- Clear vessel of a reusable drinking bottle; 100,000 a year. Heights are below the rim plane.
- Holds at least 520 ml; opening at least 45 mm; at most 90 mm across, 180 mm high and 110 g.
- Screw lid: right-hand thread, 4 mm pitch, two turns. Its ridge is 58.7 mm across the crest, 1 mm wide there with 28° flanks, and its centre climbs from 12.4 to 4.4 mm. The sleeve behind it is at least 60.4 mm inside.
- A soft gasket bead, about 56 mm in diameter, presses on the rim.
- The lid's outer collar, 71 mm outside and 68 mm inside, ends at 18 mm. It is only clicked to the threaded part and must not slide down.
- A stretchy boot, 72.4 to 72.7 mm in bore, covers the lowest 41 mm.
- Four drinking stages show above the boot.
- 0.1 bar inside, 100 N pull through the thread, washing at 70 °C.

Glass with this wall would weigh about 180 g, so the bottle is copolyester, at about 85 g. It is injection blow-moulded: the neck, with its solid ridge and flange, is injected to shape first, then the body is blown. The mould is split through the axis, which suits an even 1.8 mm wall, rounded corners and a coarse thread.

The body is 74 mm across at the base and 75 at the shoulder, which stretches the boot by 0.8 mm on the radius. It holds about 571 ml to the rim. The base is pushed up 1.2 mm in the middle, so it stands on a ring.

The neck is 57.6 mm outside and 54 inside. Its ridge reaches 60 mm, overlaps the lid's by 0.65 mm and runs out at both ends. The rim is flat for the gasket.

A 70 mm flange lies 0.7 mm under the collar, so a loosened collar can drop no further.

The scale is 0.25 mm deep, in the back, where it faces the mould's pull. It starts 42 mm up, just above the boot.

The model, in CadQuery:

```python
"""Bottle. Heights run up from its base, with the rim at 158.5; only LID_Z is from the boot's sole, 2 mm lower."""

from math import radians, tan
import cadquery as cq

WALL = 1.8
BOOT_FLOOR = 2
LID_Z = 142.5
LID_H = 22
DECK = 2
CEILING = LID_H - DECK
GASKET_T = 2.5
GASKET_SQUEEZE = 0.5
BODY_R, BASE_R, BASE_CORNER = 37.5, 37, 10
SHOULDER_Z, THROAT_Z, THROAT_R = 129, 135, 30.5
FLANGE_R, FLANGE_Z, FLANGE_H = 35, 137.5, 2.3
TICKS, TICK_W, SCALE_FROM = (54.5, 69, 89.5, 110), 7, 42
LINE_W, LINE_DEPTH = 0.6, 0.25
PUSH_UP, NECK_R = 1.2, 28.8
RIM_Z = LID_Z + CEILING - GASKET_T + GASKET_SQUEEZE - BOOT_FLOOR
THREAD_R = 30
THREAD_Z = 147.5
PITCH, TURNS, CREST, FLANK = 4, 2, 1, 28


def outline(*corners):
    """A face through the corners (u, v) or (u, v, radius)."""
    points = [c[:2] for c in corners]
    face = cq.Sketch().polygon(points + points[:1])
    for u, v, *radius in corners:
        if radius:
            face = face.vertices(cq.selectors.NearestToPointSelector((u, v, 0))).fillet(radius[0]).reset()
    return face


def turned(*corners):
    """The solid that the corners (r, z) or (r, z, radius) sweep round the z axis."""
    return cq.Workplane("XZ").placeSketch(outline(*corners)).revolve(360, (0, 0, 0), (0, 1, 0))


def thread(root_r, crest_r, z):
    """The ridge of the neck thread, from its start at height z; both ends run out into the wall."""
    half_root = CREST / 2 + (crest_r - root_r) * tan(radians(FLANK))
    section = cq.Workplane("XZ").placeSketch(
        outline((root_r, z - half_root), (crest_r - 0.05, z - CREST / 2), (crest_r, z + CREST / 2),
                (root_r, z + half_root)))
    path = cq.Wire.makeHelix(PITCH, PITCH, crest_r, center=cq.Vector(0, 0, z))
    turn = section.sweep(path, isFrenet=True)
    ridge = cq.Workplane()
    for n in range(TURNS):
        ridge = ridge.add(turn.translate((0, 0, n * PITCH)))
    for way, rise in ((-1, 0), (1, TURNS * PITCH)):
        end = section.revolve(30, (root_r - 8, 0, 0), (root_r - 8, way, 0))
        ridge = ridge.add(end.translate((0, 0, rise)))
    return ridge


def bottle_outside():
    """The bottle as its mould shapes it."""
    flange_top = FLANGE_Z + FLANGE_H
    outside = turned((0, PUSH_UP), (16, PUSH_UP, 15), (24, 0, 8), (BASE_R, 0, BASE_CORNER), (BODY_R, SHOULDER_Z, 6),
                     (THROAT_R, THROAT_Z, 3), (THROAT_R, FLANGE_Z, 0.6), (FLANGE_R, FLANGE_Z, 0.9),
                     (FLANGE_R, flange_top, 0.9), (NECK_R, flange_top, 1), (NECK_R, RIM_Z), (0, RIM_Z))
    outside = outside.union(thread(NECK_R - 0.3, THREAD_R, THREAD_Z))
    # Drinking scale on the back
    scale = (
        cq.Workplane("XZ", origin=(0, BODY_R + 1, 0))
        .moveTo(0, (SCALE_FROM + TICKS[-1]) / 2)
        .rect(LINE_W, TICKS[-1] - SCALE_FROM)
        .extrude(3)
        .pushPoints([(0, z) for z in TICKS])
        .rect(TICK_W, LINE_W)
        .extrude(3)
        .cut(cq.Workplane(obj=cq.Solid.makeCone(BASE_R - LINE_DEPTH, BODY_R - LINE_DEPTH, SHOULDER_Z)))
    )
    return outside.cut(scale)


bottle = bottle_outside().cut(
    turned((0, PUSH_UP + WALL), (16.3, PUSH_UP + WALL, 15 + WALL), (24.3, WALL, 8 - WALL),
           (BASE_R - WALL, WALL, BASE_CORNER - WALL), (BODY_R - WALL, SHOULDER_Z - 0.8, 6 - WALL),
           (THROAT_R - WALL, THROAT_Z - 0.8, 3 + WALL), (THROAT_R - WALL, FLANGE_Z + 0.6),
           (NECK_R - WALL, FLANGE_Z + 1.5, 2), (NECK_R - WALL, RIM_Z), (0, RIM_Z)))

result = bottle
```
